Holds the foot of a fixed rack post on which a heavy platen climbs. Forty-eight are needed a year.

- The post is 76 mm in diameter and stands on a flat steel floor pad, 12 mm thick.
- Its place on the pad is only known at assembly, when the posts have found their line in the platen.
- A 12 x 90 mm spring pin crosses the post 34 mm above the pad.
- A rubber stop ring, 95 mm outside and 15 mm thick, lies on top of the socket. Its underside must be 68 mm above the pad.
- If the platen is driven down onto the ring, the post is pulled up with 9.3 kN while the ring presses down with 13.5 kN.

Because the post's place is found late, the socket has no bolt holes or spigot. It is a plain ring of S235 that slides on the post and is welded to the pad where it ends up.

It is turned from hollow bar in one chucking, which keeps bore and outside concentric. The bore is 76.3 mm, so it slides over the post without forcing it sideways. The outside is 95 mm, the same as the stop ring, and the height is the 68 mm that the ring needs.

A 12 mm cross hole takes the pin. It runs through the axis and both walls, 34 mm above the foot. With solid walls there, the pin couldn't go in and nothing would hold the post down. The 90 mm pin ends 2.5 mm short of the outside, so 6.85 mm of each wall bears on it. The upward pull then acts on 2 x 12 x 6.85 = 164 mm², about 57 MPa. Chamfers of 1 mm at the top of the bore and on both outer edges remove the sharp corners.

The model, in build123d:

```python
"""Post socket."""

import math
from collections import defaultdict, namedtuple
from build123d import *

PLATEN_BAR = (60, 100, 5, 10)
GRID_TUBE = (60, 80, 5, 10)
FOOT_T = 12
LOWER_STROKE = (-85, 1134)
OVERTRAVEL, POST_BUFFER = 10, (95, 15)  # free run beyond the stroke, and the rings that end it
LOWER_RANGE = (LOWER_STROKE[0] - OVERTRAVEL, LOWER_STROKE[1] + OVERTRAVEL)  # at the lowest, the vacuum hose still has room between apron and sill
POST_D = 76
HOUSING_Z = (190, 595)
SOCKET_H = HOUSING_Z[0] + LOWER_RANGE[0] - POST_BUFFER[1] - FOOT_T
GRID_PITCH = 420
TOOL_BOLT, GRID_BOSS_D = 16, 32
EDGE_BOSS_X = [GRID_PITCH * k for k in (-2.5, -1.5, 1.5, 2.5)]  # in the edge bars, where the clamps stand clear of a mould of 2134 x 1524
POST_PIN, POST_PIN_Z = (12, 90), 34
PITCH = {3: 0.5, 4: 0.7, 5: 0.8, 6: 1, 8: 1.25, 10: 1.5, 12: 1.75, 14: 2, 16: 2, 20: 2.5, 24: 3}
SOCKET_R, SOCKET_BORE_R = 47.5, POST_D / 2 + 0.15
SOCKET_PROFILE = [(SOCKET_BORE_R, 0), (SOCKET_R - 1, 0), (SOCKET_R, 1), (SOCKET_R, SOCKET_H - 1), (SOCKET_R - 1, SOCKET_H), (SOCKET_BORE_R + 1, SOCKET_H), (SOCKET_BORE_R, SOCKET_H - 1)]
UP = Vector(0, 0, 1)
BACK = Vector(0, 1, 0)
DOWN = -UP
FRONT = -BACK
STANDING = (Align.CENTER, Align.CENTER, Align.MIN)
Bore = namedtuple("Bore", "at way d depth tapped sunk", defaults=[0])  # sunk: the diameter of its countersink
HOLES = defaultdict(list)  # each piece's holes in its own coordinates


def tan(degrees):
    return math.tan(math.radians(degrees))


def drill(piece, blind=False):
    """Cuts the piece's screw holes. In solid metal a tapped hole has its pilot, two pitches deeper, and the drill's point."""
    sizes = defaultdict(list)
    for hole in HOLES[piece]:
        sizes[hole.d, hole.depth, hole.tapped].append(Plane(hole.at, z_dir=hole.way))
    for (d, depth, tapped), planes in sizes.items():
        with Locations(*planes):
            Cylinder(d / 2, depth, align=STANDING, mode=Mode.SUBTRACT)
            if blind and tapped:
                pilot, deeper = (d - PITCH[d]) / 2, depth + 2 * PITCH[d]
                Cylinder(pilot, deeper, align=STANDING, mode=Mode.SUBTRACT)
                with Locations((0, 0, deeper)):
                    Cone(pilot, 0, pilot * tan(31), align=STANDING, mode=Mode.SUBTRACT)
    countersink(piece)


def countersink(piece):
    for hole in [hole for hole in HOLES[piece] if hole.sunk]:
        with Locations(Plane(hole.at, z_dir=hole.way)):
            Cone(hole.sunk / 2, 0, hole.sunk / 2, align=STANDING, mode=Mode.SUBTRACT)


HOLES["Grid spacer"].append(Bore(BACK * GRID_TUBE[1] / 2, FRONT, GRID_BOSS_D, GRID_TUBE[1], False))
HOLES["Grid boss"].append(Bore(UP * GRID_TUBE[1] / 2, DOWN, TOOL_BOLT, 2 * TOOL_BOLT, True))  # the tool face's M16 grid
HOLES["Edge boss"].append(Bore(UP * PLATEN_BAR[1] / 2, DOWN, TOOL_BOLT, 2 * TOOL_BOLT, True))
HOLES["Platen edge bar"] += [Bore(Vector(0, PLATEN_BAR[1] / 2, x), FRONT, GRID_BOSS_D, PLATEN_BAR[1], False) for x in EDGE_BOSS_X]
HOLES["Leveller bracket"] += HOLES["Front leveller bracket"]
HOLES["Post socket"].append(Bore(Vector(0, SOCKET_R + 1, POST_PIN_Z), FRONT, POST_PIN[0], 2 * SOCKET_R + 2, False))  # through both walls, for the pin that holds the post down
profile = SOCKET_PROFILE
piece = "Post socket"

with BuildPart() as part:
    with BuildSketch(Plane.XZ):
        Polygon(*profile, align=None)
    revolve(axis=Axis.Z)
    drill(piece, blind=True)

result = part.part
```
